A safety bar in front of a seated passenger hangs from a clamp on each of two 28 mm steel uprights. The front half of the clamp exists; you are designing the rear half that closes it. The front half is 58 mm wide and 38 mm high, and its joint face stops 1 mm ahead of the tube's axis. It has four M6 threads, 22 mm either side of the axis and 7 and 31 mm above its bottom.

Someone leaning on the bar puts 100 N on each clamp, 660 mm ahead of the tube. Hands and sleeves pass behind it. Annual quantity is 300.

Leaning on the bar gives 100 N × 0.66 m = 66 N·m, which tries to pull the clamp's top away from the tube. Between screw rows 24 mm apart that is 2.75 kN, or 1.4 kN for each upper screw, well within an M6.

The cap is milled from aluminium 6061-T6, 58 × 38 mm to match the front half, with a 28 mm bore. Its joint face starts 1 mm behind the tube's axis, so a 2 mm gap remains and the screws squeeze the tube before the halves can meet.

It reaches 19 mm behind the axis, which leaves 5 mm of metal behind the tube. Counterbores of 10.5 mm, 5 mm deep, sink most of each screw head, and the rear corners have a 3 mm radius, so that sleeves don't catch.

The model, in OpenSCAD:

```openscad
// Clamp cap.

$fn = 96;

CLEAR = 6.6;  // M6 clearance hole
UPRIGHT_D = 28;
CLAMP_H = 38;
CLAMP_W = 58;
CLAMP_GAP = 1;
CLAMP_SCREW_Y = 22;
CLAMP_SCREW_Z = [7, 31];
CAP_DEPTH = 19;
CAP_SEAT = 14;
CAP_BORE = 10.5;
CORNER_R = 3;
eps = 0.01;

module outline() {
    hull() {
        translate([CLAMP_GAP, -CLAMP_W / 2])
            square([CAP_DEPTH - CORNER_R - CLAMP_GAP, CLAMP_W]);
        for (y = [-1, 1])
            translate([CAP_DEPTH - CORNER_R, y * (CLAMP_W / 2 - CORNER_R)])
                circle(r = CORNER_R);
    }
}

// Counterbored screw hole along +x, with its head at the rear face.
module screw_hole() {
    rotate([0, 90, 0]) {
        cylinder(d = CLEAR, h = CAP_DEPTH + eps);
        translate([0, 0, CAP_SEAT])
            cylinder(d = CAP_BORE, h = CAP_DEPTH - CAP_SEAT + eps);
    }
}

module cap() {
    difference() {
        linear_extrude(CLAMP_H)
            difference() {
                outline();
                circle(d = UPRIGHT_D);
            }
        for (y = [-1, 1], z = CLAMP_SCREW_Z)
            translate([0, y * CLAMP_SCREW_Y, z])
                screw_hole();
    }
}

cap();
```
